- Closes one end of a small rover's sealed body tube and carries the wheel's shaft.
- Datum: the tube's end face, positive outward.
- Tube: 38 mm outside. Its bore is 36 mm for the first 6.7 mm, then a cone narrows it to 35 mm at 8.7 mm depth.
- Tube wall: 2.9 mm holes at −4, above and below, and at one end also behind. A 2.1 mm open slot in front, for a locating feature at −1.5. Screw tips reach 13.5 mm from the axis.
- Shaft: 10 mm, with two bearings pressed on. One is 19 mm across, from −11 to −6; the other 22 mm, from +3.7 to +9.7. A 12 mm shoulder lies between them.
- A turning clutch ends at −13.3; the wheel hub starts at +14.5.
- Shock: 700 N on the outer bearing, 425 N on the inner.
- Grit and dripping water outside.
- Four a year.

Both bearing seats must be in line, so I turn the cap from aluminium bar and bore both seats in one chucking.

The shaft goes in from outside with its bearings on. A 17 mm lip stops the inner bearing, and a 22 mm circlip holds the outer one with 0.2 mm of end play, so nothing preloads them. The 26 mm nose leaves 2 mm of wall round the outer seat and has room for a 3 mm lip seal beyond the circlip.

An O-ring groove of 32.6 mm leaves 1.2 mm for a 1.5 mm cord in the 35 mm bore, a squeeze of a fifth. Free, the ring measures 35.6 mm, so it passes the screw holes in the 36 mm mouth untouched.

The three M2.5 threads are blind and open no path inward. A 2 mm dowel in front sets the angle. A ring groove 6 mm deep, with four pockets going to 12 mm between the screws and dowel, takes out weight.

The model, in OpenSCAD:

```openscad
// End cap. The shaft goes in from outside with both its bearings; circlip and seal follow it.
//
// Z runs outward along the tube's axis and counts from the middle of the tube: the tube's end face,
// the brief's datum, is at Z = 82. -Y is the front.

$fn = 96;
eps = 0.01;

CHAMFER = 0.3;
LEAD_IN = 0.5;
TAP_DRILL = [[2, 1.6], [2.5, 2.05], [3, 2.5], [4, 3.3]];
FIT = 0.04;  // off a shaft that slides or runs in a stock bore
// outside, bore and half the length
TUBE_D = 38;
TUBE_BORE = 35;
TUBE_HALF = 82;
TUBE_R = TUBE_D / 2;
MOUTH_D = 36;
CAP_IN = 69.5;
CAP_STEP = 75.5;
CAP_OUT = 83.5;
NOSE_D = 26;
NOSE_END = 96;
CAP_SCREW_X = 78;
CAP_TAP = 5.3;
CAP_DRILL = 6.2;
DOWEL_L = 6;
DOWEL_X = 80.5;
DOWEL_HOLE = 1.98;
// for an O-ring 32 x 1.5
GROOVE_X = 70.7;
GROOVE_W = 2;
GROOVE_D = 32.6;
// a ring groove in the cap's inner face saves weight
HOLLOW_D = 26;
HOLLOW_W = 4.2;
HOLLOW_DEEP = 6;
// it goes deeper between the screws and the dowel
POCKETS = 4;
POCKET_ANGLE = 50;
POCKET_W = 4;
POCKET_DEEP = 12;
SEAT_H7 = 0.01;
END_PLAY = 0.2;
INBOARD_D = 19;
INBOARD_X = 71;
CAP_LIP_D = 17;
OUTBOARD_D = 22;
OUTBOARD_W = 6;
OUTBOARD_X = 85.7;
BEARING_END = OUTBOARD_X + OUTBOARD_W;
NOSE_FLOOR = OUTBOARD_X - 0.5;
CLIP_GROOVE_D = 23;
CLIP_GROOVE_W = 1.1;
CIRCLIP_T = 1;
CIRCLIP_X = BEARING_END + END_PLAY;
CLIP_GROOVE_X = CIRCLIP_X + CIRCLIP_T - CLIP_GROOVE_W;

// Puts a tool at this radius from the cap's axis, with Z pointing away from the axis; the angle counts from the cap's X.
module radial(z, angle, radius)
    rotate([0, 0, angle])
        translate([radius, 0, z])
            rotate([0, 90, 0])
                children();

module ring(outside, inside, z, height)
    translate([0, 0, z])
        linear_extrude(height)
            difference() {
                circle(d = outside);
                circle(d = inside);
            }

// A solid turned about Z from an outline of (diameter, z) corners.
module turned(outline)
    rotate_extrude()
        polygon([for (p = outline) [p[0] / 2, p[1]]]);

// The room of a blind tapped hole under z = 0, with the drill's point.
module blind_thread(d, tapped_to, drilled_to) {
    core = lookup(d, TAP_DRILL);
    turned([[0, eps], [d, eps], [d, -tapped_to], [core, -tapped_to],
            [core, -drilled_to], [0, -drilled_to - 0.3 * core]]);
}

function polar(r, a) = r * [cos(a), sin(a)];

// A slot with round ends along an arc that is centred on X.
module slot_arc(r, angle, width) {
    half = angle / 2;
    step = angle / 20;
    polygon(concat(
        [for (i = [0:20]) polar(r + width / 2, -half + i * step)],
        [for (t = [10:10:170]) polar(r, half) + polar(width / 2, half + t)],
        [for (i = [0:20]) polar(r - width / 2, half - i * step)],
        [for (t = [190:10:350]) polar(r, -half) + polar(width / 2, -half + t)]
    ));
}

CAP_SCREWS = [0, 90, 180];  // below, behind, above; at the tube's other end the first is above and the last below

spigot = TUBE_BORE - FIT;
step = MOUTH_D - FIT;
inboard = INBOARD_D + SEAT_H7;
outboard = OUTBOARD_D + SEAT_H7;

module body()
    turned([
        [CAP_LIP_D, CAP_IN],
        [spigot - 2 * CHAMFER, CAP_IN], [spigot, CAP_IN + CHAMFER],
        [spigot, CAP_STEP], [step, CAP_STEP + LEAD_IN],
        [step, TUBE_HALF], [TUBE_D, TUBE_HALF],
        [TUBE_D, CAP_OUT], [NOSE_D, CAP_OUT],
        [NOSE_D, NOSE_END - CHAMFER], [NOSE_D - 2 * CHAMFER, NOSE_END],
        [outboard + 2 * CHAMFER, NOSE_END], [outboard, NOSE_END - CHAMFER],
        [outboard, NOSE_FLOOR],
        [inboard + 2 * LEAD_IN, NOSE_FLOOR], [inboard, NOSE_FLOOR - LEAD_IN],
        [inboard, INBOARD_X], [CAP_LIP_D, INBOARD_X]
    ]);

difference() {
    body();

    ring(TUBE_D, GROOVE_D, GROOVE_X, GROOVE_W);
    ring(HOLLOW_D + HOLLOW_W, HOLLOW_D - HOLLOW_W, CAP_IN - eps, HOLLOW_DEEP + eps);
    ring(CLIP_GROOVE_D, INBOARD_D, CLIP_GROOVE_X, CLIP_GROOVE_W);

    for (i = [0:POCKETS - 1])
        rotate([0, 0, (180 + 360 * i) / POCKETS])
            translate([0, 0, CAP_IN - eps])
                linear_extrude(POCKET_DEEP + eps)
                    slot_arc(HOLLOW_D / 2, POCKET_ANGLE, POCKET_W);

    for (angle = CAP_SCREWS)
        radial(CAP_SCREW_X, angle, step / 2)
            blind_thread(2.5, CAP_TAP, CAP_DRILL);

    radial(DOWEL_X, -90, TUBE_R)
        turned([[0, 0], [DOWEL_HOLE, 0], [DOWEL_HOLE, -DOWEL_L - 0.5], [0, -DOWEL_L - 1.5]]);
}
```
